Design the upper half of a drone's slide-in battery case, with whatever keeps the pack in its bay. Datum: the middle of the pack's front face at its top, x to the drone's left, y aft, depths measured down.

The bay's roof is 0.3 mm above the pack and ends at y = 85.3. It has a slot 11 mm wide from y = 77.4 to 82.4 to catch on. A thumb should free the pack with 6 to 9 N, and pushing it home should need no thumb.

The lower half is 35 mm wide and 92 mm long, tapering over the last 4 mm to 18 mm. It meets yours at 11.9 mm depth with a 1.2 mm wall, whose inner half stands 0.6 mm higher. A post on it at y = 86.5 stops anything that dips to 3.55 mm depth. The cells' top is at 4.5 mm.

An upright board, 31 x 20 x 1 mm, has its face at y = 6. Its sockets need openings centred on the seam: 12.3 x 6.3 mm in the middle, 4 x 9 at x = 11.2, and 2 x 2 at x = -11.2. The joint is permanent. 60,000 a year.

A separate latch would add a piece and a spring, so I mould the latch into the lid. A tongue 14 mm wide and 2 mm thick runs from y = 67 to 88.6, freed by 1 mm slots. A barb 1 mm high slopes at the front, so it rides under the roof on the way in, and its square rear face at y = 82 catches the slot with 0.4 mm of play. Allowing for the gap, 0.7 mm engages.

To free it, the pad dips about 1.1 mm. The strain is 1.5 x 2 x 1.1 / 20.4² = 0.8 %, which PC-ABS bears repeatedly, and the force comes to about 8 N with a rigid root. A band 2.4 mm thick across the lid stiffens that root. The thumb pad lies behind the roof's end and stands 1.6 mm up.

The rest is a 1.2 mm shell, injection moulded. Its rim is rebated 0.6 mm for the lower half's step, where it is welded, and two slotted lugs hold the board.

The part in build123d (millimetres):

```python
"""Battery lid, drawn where it sits in the drone: the brief's datum lies at (0, -19, 38.1), and z points up."""

import math
from build123d import *

RIB_DRAFT = 0.6
GAP = 0.3  # between mouldings that pass each other
FIT = 0.1  # a side, round a located piece
SLIP = 0.05  # a film of glue or tape
FLOOR_Z = 38.4  # underside of the bay's roof
PACK_W, PACK_Z, PACK_TOP, PACK_WALL = 35.0, 14.3, FLOOR_Z - GAP, 1.2
PACK_FRONT, PACK_END, PACK_TAIL_W = -19.0, 73.0, 18.0
PACK_SEAM = (PACK_Z + PACK_TOP) / 2
STEP_JOINT = 0.6
PACK_BOARD, PACK_BOARD_Y = (31, 20, 1.0), -13.0
BLADE_PLUG = (12, 6)
USB_X, USB_WINDOW, CHARGE_WINDOW = 11.2, (4, 9), (2, 2)  # USB Micro-B socket, and the lamp opposite; the pack is charged out of the aircraft
LATCH_W = 14.0
LATCH_T = 2.0
LATCH_ROOT = 48.0
LATCH_BAND = (6, 2.4)  # length and thickness of the band across the lid that stiffens the tongue's root
BARB_Y = 63.0
BARB_W = 10.0
BARB_H = 1.0
FAR = 150  # reach of cutting bodies


def both(half):
    """A whole outline from its left half."""
    return [*half, *[(-x, *rest) for x, *rest in reversed(half)]]


def shape(points, r=0.0, inset=0.0):
    """A flat outline through (x, y) or (x, y, corner radius), drawn in by inset."""
    corners = [Vector(p[0], p[1]) for p in points]
    radii = [p[2] if len(p) > 2 else r for p in points]
    if sum(a.cross(b).Z for a, b in zip(corners, corners[1:] + corners[:1])) < 0:
        corners, radii = corners[::-1], radii[::-1]
    edges, ends = [], []
    for before, corner, after, radius in zip(corners[-1:] + corners, corners, corners[1:] + corners[:1], radii):
        u, v = (corner - before).normalized(), (after - corner).normalized()
        turn = math.atan2(u.cross(v).Z, u.dot(v))
        inward = Vector(-u.Y - v.Y, u.X + v.X).normalized()
        corner += inward * (inset / math.cos(turn / 2))
        radius = max(radius - inset * math.copysign(1, turn), 0.3) if radius and abs(turn) > 1e-6 else 0
        reach = radius * abs(math.tan(turn / 2))
        ends.append((corner - u * reach, corner + v * reach))
        edges.append([Edge.make_tangent_arc(ends[-1][0], u, ends[-1][1])] if radius else [])
    return Face(Wire([e for arc, a, b in zip(edges, ends, ends[1:] + ends[:1]) for e in (*arc, Edge.make_line(a[1], b[0]))]))


def oblong(w, h, r=0.0, at=(0, 0), inset=0.0):
    x, y = at
    return shape([(x - w / 2, y - h / 2), (x + w / 2, y - h / 2), (x + w / 2, y + h / 2), (x - w / 2, y + h / 2)], r, inset)


def prism(face, z0, z1, draft=0.0, on=Plane.XY):
    """The outline at z0, extruded to z1 and narrowing by the draft."""
    solid = Solid.extrude(face.moved(Pos(0, 0, z0)), (0, 0, z1 - z0))
    if draft:
        solid = solid.draft([f for f in solid.faces() if abs(f.normal_at().Z) < 0.5], Plane((0, 0, z0), z_dir=(0, 0, z1 - z0)), draft)
    return solid.moved(on.location)


def block(x0, x1, y0, y1, z0, z1):
    return Solid.make_box(abs(x1 - x0), abs(y1 - y0), abs(z1 - z0), Plane((min(x0, x1), min(y0, y1), min(z0, z1))))


def across(points, x0=-FAR, x1=FAR):
    """A side view (y, z), drawn through from x0 to x1."""
    return prism(shape(points), x0, x1, on=Plane.YZ)


def along(points, y0, y1, r=0.0, inset=0.0):
    """A front view (x, z), drawn through from y0 to y1."""
    return prism(shape(points, r, inset), -y0, -y1, on=Plane.XZ)


def pack_outline(inset=0.0):
    return shape(both([(PACK_W / 2, PACK_FRONT), (PACK_W / 2, PACK_END - 4), (PACK_TAIL_W / 2, PACK_END)]), 2.2, inset)


def pack_skin(end, inset=0.0):
    """One half of the pack, from its seam to the level end."""
    with BuildPart() as skin:
        add(prism(pack_outline(inset), PACK_SEAM, end + math.copysign(inset, PACK_SEAM - end), RIB_DRAFT))
        if not inset:
            fillet(skin.edges().group_by(Axis.Z)[-1 if end > PACK_SEAM else 0], 1.2)
    return skin.part


def pack_windows():
    return [along([(x + a * w / 2, PACK_SEAM + b * h / 2) for a, b in ((-1, -1), (1, -1), (1, 1), (-1, 1))], PACK_FRONT - 1, PACK_FRONT + PACK_WALL + 0.3)
            for x, (w, h) in ((0, (BLADE_PLUG[0] + 0.3, BLADE_PLUG[1] + 0.3)), (USB_X, USB_WINDOW), (-USB_X, CHARGE_WINDOW))]


def pack_half(end):
    way = math.copysign(1, end - PACK_SEAM)
    floor, slot_y = end - way * PACK_WALL, PACK_BOARD_Y + PACK_BOARD[2] / 2
    with BuildPart() as half:
        add(pack_skin(end))
        add([pack_skin(end, PACK_WALL), *pack_windows()], mode=Mode.SUBTRACT)
        for x in (-8, 8):  # slotted lugs for the board
            add(block(x - 0.6, x + 0.6, slot_y - 1.6, slot_y + 1.6, floor + way * 0.3, floor - way * 2))
        add(block(-PACK_BOARD[0] / 2, PACK_BOARD[0] / 2, PACK_BOARD_Y - FIT, PACK_BOARD_Y + PACK_BOARD[2] + FIT, PACK_SEAM - PACK_BOARD[1] / 2, PACK_SEAM + PACK_BOARD[1] / 2), mode=Mode.SUBTRACT)
    return half.part


LATCH_END = PACK_END - PACK_WALL - 1.2
LATCH_SLOT = 1.0

half, under, (long, thick) = LATCH_W / 2, PACK_TOP - LATCH_T, LATCH_BAND
band = [(LATCH_ROOT - long - 2, PACK_TOP - PACK_WALL / 2), (LATCH_ROOT - long, PACK_TOP - thick), (LATCH_ROOT, PACK_TOP - thick), (LATCH_ROOT, PACK_TOP - PACK_WALL / 2)]
with BuildPart() as lid:
    add(pack_half(PACK_TOP))
    add([across(band) & pack_skin(PACK_TOP, PACK_WALL / 2), block(-half, half, LATCH_ROOT, LATCH_END - LATCH_SLOT, under, PACK_TOP)])
    add(prism(pack_outline(PACK_WALL / 2 - SLIP), PACK_SEAM, PACK_SEAM + STEP_JOINT), mode=Mode.SUBTRACT)
    with BuildSketch(Plane.XY.offset(under)):  # frees the latch tongue
        Polygon(*both([(half, LATCH_END - LATCH_SLOT), (half, LATCH_ROOT), (half + LATCH_SLOT, LATCH_ROOT), (half + LATCH_SLOT, LATCH_END)])[::-1], align=None)
    extrude(amount=LATCH_T + 0.1, dir=(0, 0, 1), mode=Mode.SUBTRACT)
    add(across([(BARB_Y - 3.2, PACK_TOP - 0.1), (BARB_Y - 0.6, PACK_TOP + BARB_H), (BARB_Y, PACK_TOP + BARB_H), (BARB_Y, PACK_TOP - 0.1)], -BARB_W / 2, BARB_W / 2))
    add(prism(oblong(BARB_W, 2.4, 0.5, (0, LATCH_END - LATCH_SLOT - 1.2)), PACK_TOP - 0.1, PACK_TOP + 1.6))  # thumb pad

result = lid.part
```
